Job: carry the works of a rotary sunroof selector behind a car's roof console. Datum: dial centre, z toward the cabin. Angles are anticlockwise from +x; the closed mark is at 270°.

- Console: three 2.9 mm screws on a 39.5 mm radius at 30°, 150° and 270°, seats at z −9.
- Scale ring: to be clamped at z −9 and kept from turning. Bore 60.2 mm, flange 1.5 mm thick and 67.4 mm across, with a notch 3.2 mm wide at 0°.
- Shaft: 7 mm.
- Notched wheel: 33 mm across, z −11.3 to −16.3.
- Detent plunger: 7.2 mm square, along 0° at z −14.75. Its spring ends at radius 29.4 mm.
- Board (58.6 mm, front at z −18.5, 1.6 mm thick) and base (60.5 mm, 1.8 mm thick): 2.2 mm holes on a 25 mm radius at 80°, 180° and 290°.
- Knob lug: 30° long, 24.5 mm radius, z −1.2 to −7.2. Stop its centre at 157.5° and 315° against 1.5 N m.
- 60,000 a year.

One PC-ABS moulding holds every position, so shaft, detent and end stops can't drift apart. It is built on a 2 mm deck at z −9 to −11, with three ears for the screws.

In front of the deck, a low spigot centres the scale ring and a 3 mm key enters its notch. A rib 2 mm wide and 6 mm high fills the 128° that the knob's lug mustn't enter. At 24.5 mm radius, 1.5 N m presses on its end with 61 N. The rib takes that push end-on. It is some 55 mm long round its curve and joined to the deck all along, so it is very stiff.

Behind the deck, a case 61 mm across inside surrounds the works. A channel 7.4 mm wide guides the plunger with 0.2 mm of play, and its end wall seats the spring.

Three posts support the board. Their studs pass through board and base and are staked over. The uneven angles let the board go in one way only.

The model, in OpenSCAD:

```openscad
/* Selector housing. Deck with the shaft's bearing, the ring's spigot and key,
   the stop rib, the plunger's channel and the board's posts */

$fn = 96;
RIM_FN = 240; // for the large radii
eps = 0.01;

DRAFT = 0.6; // of ribs, bosses and bores
STUD_D = 2;
STUD_TIP = 0.5;
HEAD_D = 4;
HEAD_H = 1;
RING_R = 31.5;
KNOB_R = 25.2;
STEP = 22.5;
SLIDE_STEPS = 6;
SETTING = 3;
TILT_STEPS = 3; // on the far side of the closed mark
DECK = -9;
DECK_BACK = -11;
BOARD_TOP = -18.5;
BOARD_T = 1.6;
BASE_T = 1.8;
FLANGE_T = 1.5;
CASE_R = 30.5;
CASE_WALL = 1.5;
EAR_R = 39.5;
EAR_ANGLE = 30;
DECK_R = RING_R + 3;
KNOB_FOOT = -1.2;
POST_R = 25;
POST_ANGLES = [80, 180, 290];
JOURNAL_D = 7;
NOTCH_R = 14.8;
TOOTH_R = 16.5;
// the end stops are at the knob's rim, so only the detent twists the shaft; its bearings still take the stop's side force
STOP_R = KNOB_R - 0.7;
STOP_ARC = 30;
STOP_H = 6;
NOSE_R = 0.8;
PLUNGER_FLOOR = 3.2;
PLUNGER_W = 7.2;
FLANK = atan2(TOOTH_R - NOTCH_R, NOTCH_R * STEP / 2 * PI / 180);
PLUNGER_X = NOTCH_R + NOSE_R / cos(FLANK);
SPRING_FITTED_LENGTH = 10.5;
SPRING_SEAT = PLUNGER_X + PLUNGER_FLOOR + SPRING_FITTED_LENGTH;
POINTER = -90 - SETTING * STEP; // the knob's +x is its pointer
TURN = [-(SLIDE_STEPS - SETTING) * STEP, (SETTING + TILT_STEPS) * STEP];
BASE_BACK = BOARD_TOP - BOARD_T - BASE_T;

staked = true;

// A band along the circle of the end stops, with draft on all sides.
module sector(width, start, span, height) {
    inset = height * tan(DRAFT);
    outer = STOP_R + width / 2;
    inner = STOP_R - width / 2;
    spare = 1; // degrees, trimmed off by the drafted ends
    difference() {
        rotate([0, 0, start - spare])
            rotate_extrude(angle = span + 2 * spare, $fn = RIM_FN)
                polygon([
                    [inner, -eps],
                    [outer, -eps],
                    [outer - inset, height],
                    [inner + inset, height]
                ]);
        rotate([0, 0, start])
            rotate([-DRAFT, 0, 0])
                translate([0, -2, -1])
                    cube([outer + 1, 2, height + 2]);
        rotate([0, 0, start + span])
            rotate([DRAFT, 0, 0])
                translate([0, 0, -1])
                    cube([outer + 1, 2, height + 2]);
    }
}

// A block on z = 0 that narrows upwards with the draft.
module drafted_block(x, y, height) {
    inset = height * tan(DRAFT);
    linear_extrude(height = height, scale = [1 - 2 * inset / x, 1 - 2 * inset / y])
        square([x, y], center = true);
}

// A locating pin on z = 0, with draft and a pointed tip.
module peg(length) {
    r = STUD_D / 2 - length * tan(DRAFT);
    rotate_extrude()
        polygon([
            [0, 0],
            [STUD_D / 2, 0],
            [r, length - STUD_TIP],
            [r - STUD_TIP, length],
            [0, length]
        ]);
}

// A stud on z = 0 that holds a piece grip thick: heat-staked to a head, or as moulded, with stock for the head.
module stud(grip, staked) {
    if (staked) {
        cylinder(d = STUD_D, h = grip + eps);
        translate([0, 0, grip])
            cylinder(d = HEAD_D, h = HEAD_H);
    } else {
        peg(grip + HEAD_H * pow(HEAD_D / STUD_D, 2));
    }
}

// deck with ears
module deck() {
    translate([0, 0, DECK_BACK])
        linear_extrude(height = DECK - DECK_BACK)
            difference() {
                union() {
                    circle(r = DECK_R, $fn = RIM_FN);
                    for (k = [0:2])
                        rotate(EAR_ANGLE + k * 120)
                            translate([EAR_R - 3, 0])
                                hull()
                                    for (x = [-3, 3])
                                        translate([x, 0])
                                            circle(d = 9);
                }
                for (k = [0:2])
                    rotate(EAR_ANGLE + k * 120)
                        translate([EAR_R, 0])
                            circle(r = 1.6);
            }
}

// shaft's bearing, ring's key and spigot
module deck_with_bearing() {
    difference() {
        union() {
            deck();
            translate([0, 0, DECK])
                cylinder(r = JOURNAL_D / 2 + 1.8, h = 0.8);
            translate([RING_R + 1.8 - 2.4 / 2, -3 / 2, DECK])
                cube([2.4, 3, FLANGE_T - 0.2]);
        }
        translate([0, 0, DECK_BACK - 1])
            cylinder(r = JOURNAL_D / 2 + 0.12, h = 5);
    }
    translate([0, 0, DECK])
        linear_extrude(height = 1.2)
            difference() {
                circle(r = RING_R - 1.55, $fn = RIM_FN);
                circle(r = RING_R - 2.8, $fn = RIM_FN);
            }
}

// stop rib
lost = (KNOB_FOOT - DECK) * tan(DRAFT) / STOP_R * 180 / PI; // to the draft of lug and rib
module rib() {
    translate([0, 0, DECK])
        sector(
            2,
            POINTER + 180 + TURN[1] + STOP_ARC / 2 - lost,
            360 - TURN[1] + TURN[0] - STOP_ARC + 2 * lost,
            STOP_H
        );
}

// case wall, drafted on both sides
thinning = (DECK_BACK - BASE_BACK) * tan(DRAFT);
module case_wall() {
    rotate_extrude($fn = RIM_FN)
        polygon([
            [CASE_R, DECK_BACK],
            [CASE_R + CASE_WALL, DECK_BACK],
            [CASE_R + CASE_WALL - thinning, BASE_BACK],
            [CASE_R + thinning, BASE_BACK]
        ]);
}

// plunger's channel, open towards the shaft and wider at the board
depth = DECK_BACK - BOARD_TOP;
widening = depth * tan(DRAFT);
module channel() {
    difference() {
        translate([TOOTH_R + 0.6 + (CASE_R - TOOTH_R) / 2, 0, DECK_BACK])
            mirror([0, 0, 1])
                drafted_block(CASE_R - TOOTH_R, PLUNGER_W + 3.3, depth);
        // bore
        translate([SPRING_SEAT + widening - 10, 0, BOARD_TOP - eps])
            drafted_block(20, PLUNGER_W + 0.2 + 2 * widening, depth + 2 * eps);
    }
}

// board's posts and their studs
module post() {
    translate([0, 0, BOARD_TOP]) {
        cylinder(r1 = 2 - widening, r2 = 2, h = depth);
        mirror([0, 0, 1])
            stud(BOARD_T + BASE_T, staked);
    }
}

module housing() {
    union() {
        deck_with_bearing();
        rib();
        case_wall();
        channel();
        for (a = POST_ANGLES)
            translate([POST_R * cos(a), POST_R * sin(a), 0])
                post();
    }
}

housing();
```
